- Encloses an encoder behind a motor's rear housing and must stay fixed when the cover behind it is removed.
- Datum: front joint face, distances rearward; x and y from the shaft axis.
- Rear housing: register 90, 3 deep; M3 threads at ±42, ±28.5; 3 mm dowel at −28.5, −42, standing 3 proud; M3.5 threads on a 79 square for the cover's long screws. Outline there 98 across.
- Cover at 34: spigot 89.6, 3 long; outline 97 across.
- A shaft nut, 18.5 over its corners, turns in the plane of the front joint.
- Encoder: 48 across, from 6.5 to 33; its spring tether is screwed at two points on a 62 circle, left and right, at 18.
- Connector on top at 18.5, x −15: seat 48 high, M2.5 on a 19.8 square, O-ring 18 x 1.5.
- IP64, with a paper gasket in each joint; negligible load, 5,000 a year.

The cover's screws can't be what holds this piece, or the encoder would shift at every opening. So it gets four M3 screws and a dowel inside, through a 3 mm front wall, and the cover's screws merely pass through its corners.

It is an A380 die casting: the faceted outline, two tether posts and the wall come in one shot. The outline runs from 98 to 97 across, to meet both neighbours. A 22 mm hole in the wall leaves 1.75 round the turning nut.

The posts rise to 18 behind the joint and are milled there, so the tether lies flat. The front spigot is turned to 89.88, which leaves 0.12 in the register; the rear register is turned to 90.

The connector's seat is milled at 48. The wall below it is about 3.9 thick, less than the depth of the blind M2.5 holes, so two cast ribs, 5.5 wide, back them up.

The model, in build123d:

```python
"""Encoder housing.

z = 0 is the front joint face and z points forward, so what lies rearward is negative; y is up.
HOUSING_AT, REAR_AT, CASE_AT and the last figure of ENCODER_ELBOW count from the motor's mounting face instead.
"""

from functools import cache
from math import cos, radians, sin, sqrt, tan
from build123d import *

SHIELD_L = 51
HOUSING_L = 155
REAR_L = 55
CASE_L = 34
GASKET_T = 0.5
HOUSING_AT = -SHIELD_L
REAR_AT = HOUSING_AT - HOUSING_L
CASE_AT = REAR_AT - REAR_L - GASKET_T
STOCK = 0.5  # on machined faces
DRAFT = 1.5  # degrees, inside
BLEND, ROOT_R = 1.5, 0.8
LEAD_IN = 0.5
DIAGONALS = (45, 135, 225, 315)
M2_5 = (2.5, 0.45)
M3 = (3, 0.5)
M3_CLEAR = 3.4
M3_5_CLEAR = 3.9
CORNER_D = 120
DOWEL_HOLE = 3.3
FACET_ANGLE, FACET_R = 16, 4
WIDEST = (49, 54.5, 60.4)
CASE_BACK = (48.5, 54, 59.9)
ROOM_FLATS, ROOM_DIAGONAL, ROOM_R = 89, 105, 6
SEAM_D, SEAM_L, SEAM_BORE, SEAM_PLAY = 90, 3, 84, 0.12  # spigots at the two rear seams
COVER_SCREW_SQUARE = 79
CASE_SCREWS, CASE_DOWEL = [(i * 42, j * 28.5) for i in (1, -1) for j in (1, -1)], (-28.5, -42)  # hold the encoder housing from inside
CASE_BOSS_D = 6
CASE_BOSS_BLEND = 2.5
CASE_SPOT_D = 6
PAD_UNDERSIDE, PAD_RIB_W, PAD_R = 40.7, 5.5, 4
CASE_WALL, CASE_BORE = 3, 22
TETHER_CIRCLE, TETHER_BOSS_D, TETHER_SEAT, TETHER_THREAD_L = 62, 7, -18, 7
ENCODER_ELBOW = (-15, 48, -280)
BASE_HOLES = 19.8
SIGNAL_HOLE = 13
ELBOW_THREAD_L = 4.2


def polar(radius, angle):
    return radius * cos(radians(angle)), radius * sin(radians(angle))


def on_circle(diameter, angles=DIAGONALS):
    return [polar(diameter / 2, a) for a in angles]


def on_square(side, x=0, y=0):
    return [(x + i * side / 2, y + j * side / 2) for i, j in ((1, 1), (-1, 1), (-1, -1), (1, -1))]


def half_section(*points):
    """A section to revolve about z, from (diameter, z) or (diameter, z, corner radius)."""
    with BuildSketch(Plane.XZ) as section:
        Polygon(*[(p[0] / 2, p[1]) for p in points], align=None)
        for d, z, radius in (p for p in points if len(p) == 3):
            fillet(section.vertices().sort_by_distance((d / 2, z, 0))[0], radius)
    return section.sketch


def octagon(flats, diagonal, z, radius=0):
    with BuildSketch(Plane.XY.offset(z)) as section:
        Rectangle(flats, flats)
        Rectangle(diagonal, diagonal, rotation=45, mode=Mode.INTERSECT)
        if radius:
            fillet(section.vertices(), radius)
    return section.sketch


def faceted_points(distances, inset=0):
    """The sixteen corners of the rear castings' outline."""
    flat, facet, corner = (d - inset for d in distances)
    c, s = polar(1, FACET_ANGLE)
    crease = (facet - flat * c) / s
    x = (facet - corner * sqrt(2) * s) / (c - s)
    y = corner * sqrt(2) - x
    quarter = [(flat, crease), (x, y), (y, x), (crease, flat)]
    return [p for turn in (lambda a, b: (a, b), lambda a, b: (-b, a), lambda a, b: (-a, -b), lambda a, b: (b, -a)) for p in (turn(*q) for q in quarter)]


def faceted(distances, z, inset=0):
    with BuildSketch(Plane.XY.offset(z)) as section:
        Polygon(*faceted_points(distances, inset), align=None)
        fillet(section.vertices(), FACET_R)
    return section.sketch


def discs(diameter, places, plane):
    with BuildSketch(plane) as circles:
        with Locations(*places):
            Circle(diameter / 2)
    return circles.sketch


def drill_depth(thread, length):
    return length + 3 * thread[1]


def blind_holes(diameter, length, places, plane, core_d=None, core_l=None):
    """Holes that go in against the plane's normal: a thread or reamed bore, and the drill's hole and point under it."""
    core_d, core_l = core_d or diameter, core_l or length
    under = [(core_d, -length), (core_d, -core_l)] if core_l > length else []
    with BuildPart() as hole:
        revolve(half_section((0, 1), (diameter, 1), (diameter, -length), *under, (0, -core_l - core_d / 2 * tan(radians(20)))))
    return [plane * Pos(*p) * hole.part for p in places]


def tapped_holes(thread, length, places, plane):
    return blind_holes(thread[0], length, places, plane, thread[0] - thread[1], drill_depth(thread, length))


def front_face(z):
    return Plane.XY.offset(z)


def back_face(z):
    """Looks rearward; its y is the piece's -y."""
    return Plane((0, 0, z), x_dir=(1, 0, 0), z_dir=(0, 0, -1))


def top_face(elbow, station):
    """The seat of an elbow on the piece that starts at this station; its y is the piece's -z."""
    across, height, at = elbow
    return Plane((across, height, at - station), x_dir=(1, 0, 0), z_dir=(0, 1, 0))


def cast_room(mouth, floor, elbow, pad_end, bosses=()):
    """The room that the rear core leaves in a casting, with two ribs under the elbow's screws, and bosses up its walls."""
    with BuildPart() as room:
        with BuildSketch(front_face(mouth)):
            add(octagon(ROOM_FLATS, ROOM_DIAGONAL, 0, ROOM_R))
            if bosses:
                for x, y in bosses:
                    SlotCenterPoint((1.1 * x, 1.1 * y), (x, y), CASE_BOSS_D, mode=Mode.SUBTRACT)
                offset(amount=-CASE_BOSS_BLEND)  # in and out again: this blends the bosses into the walls
                offset(amount=CASE_BOSS_BLEND)
        extrude(amount=floor - mouth, taper=DRAFT)
        fillet(room.edges().group_by(Axis.Z)[-1], ROOT_R)
        with BuildSketch(Plane.XY.offset(pad_end)):
            with Locations(*[(elbow[0] + side * BASE_HOLES / 2, PAD_UNDERSIDE + 5) for side in (1, -1)]):
                RectangleRounded(PAD_RIB_W, 10, BLEND)
        extrude(amount=floor - pad_end + 1, taper=-1, mode=Mode.SUBTRACT)
        fillet(room.edges(Select.NEW), 0.6)
    return room.part


def seam_register(back):
    return [(SEAM_D, back + SEAM_L), (SEAM_D, back + LEAD_IN), (SEAM_D + 2 * LEAD_IN, back)]


def pad_outline(elbow, station, width, length, across=0, along=0):
    with BuildSketch(top_face(elbow, station)) as pad:
        with Locations((across, along)):
            RectangleRounded(width, length, PAD_R)
    return pad.sketch


CASE_PAD = (29, 29)


@cache
def encoder_housing_casting():
    back, nose, spigot = -CASE_L - STOCK, SEAM_L + STOCK, SEAM_D + 2 * STOCK
    with BuildPart() as casting:
        loft([faceted(WIDEST, STOCK), faceted(CASE_BACK, back)], ruled=True)
        add(cast_room(back, -CASE_WALL, ENCODER_ELBOW, -CASE_L + SEAM_L - STOCK), mode=Mode.SUBTRACT)
        revolve(half_section((SEAM_BORE - 4, 0), (spigot + 3, 0), (spigot + 3, STOCK), (spigot + 0.3, STOCK, ROOT_R), (spigot, nose), (SEAM_BORE, nose),
                             (SEAM_BORE - 0.6, STOCK, ROOT_R), (SEAM_BORE - 4, STOCK)))
        revolve(half_section((0, STOCK), (CASE_BORE, STOCK), (CASE_BORE + 0.4, -CASE_WALL), (0, -CASE_WALL)), mode=Mode.SUBTRACT)
        extrude(discs(TETHER_BOSS_D, on_circle(TETHER_CIRCLE, (0, 180)), front_face(TETHER_SEAT - STOCK)), amount=-TETHER_SEAT - CASE_WALL + 1, taper=-2)
        fillet(casting.edges(Select.NEW), ROOT_R)
    return casting.part


def seam_spigot():
    d = SEAM_D - SEAM_PLAY
    return [(d, 0), (d, SEAM_L - LEAD_IN), (d - 2 * LEAD_IN, SEAM_L)]


beyond, seat, bosses = CORNER_D + 10, top_face(ENCODER_ELBOW, CASE_AT), on_circle(TETHER_CIRCLE, (0, 180))
with BuildPart() as housing:
    add(encoder_housing_casting())
    revolve(half_section((beyond, 0), *seam_spigot(), (0, SEAM_L), (0, SEAM_L + 1), (beyond, SEAM_L + 1)), mode=Mode.SUBTRACT)
    revolve(half_section((0, -CASE_L + SEAM_L), *seam_register(-CASE_L), (beyond, -CASE_L), (beyond, -CASE_L - 1), (0, -CASE_L - 1)), mode=Mode.SUBTRACT)
    extrude(discs(M3_5_CLEAR, on_square(COVER_SCREW_SQUARE), front_face(0)), amount=-CASE_L, mode=Mode.SUBTRACT)
    extrude(discs(TETHER_BOSS_D + 2, bosses, front_face(TETHER_SEAT)), amount=-1, mode=Mode.SUBTRACT)
    add(tapped_holes(M3, TETHER_THREAD_L, bosses, back_face(TETHER_SEAT)), mode=Mode.SUBTRACT)
    extrude(discs(CASE_SPOT_D, [*CASE_SCREWS, CASE_DOWEL], front_face(-CASE_WALL)), amount=-CASE_L, mode=Mode.SUBTRACT)
    extrude(discs(M3_CLEAR, CASE_SCREWS, front_face(0)), amount=-CASE_WALL, mode=Mode.SUBTRACT)
    extrude(discs(DOWEL_HOLE, [CASE_DOWEL], front_face(0)), amount=-CASE_WALL, mode=Mode.SUBTRACT)
    extrude(pad_outline(ENCODER_ELBOW, CASE_AT, *CASE_PAD), amount=2, mode=Mode.SUBTRACT)
    extrude(discs(SIGNAL_HOLE, [(0, 0)], seat), amount=-9, mode=Mode.SUBTRACT)
    add(tapped_holes(M2_5, ELBOW_THREAD_L, on_square(BASE_HOLES), seat), mode=Mode.SUBTRACT)

result = housing.part
```
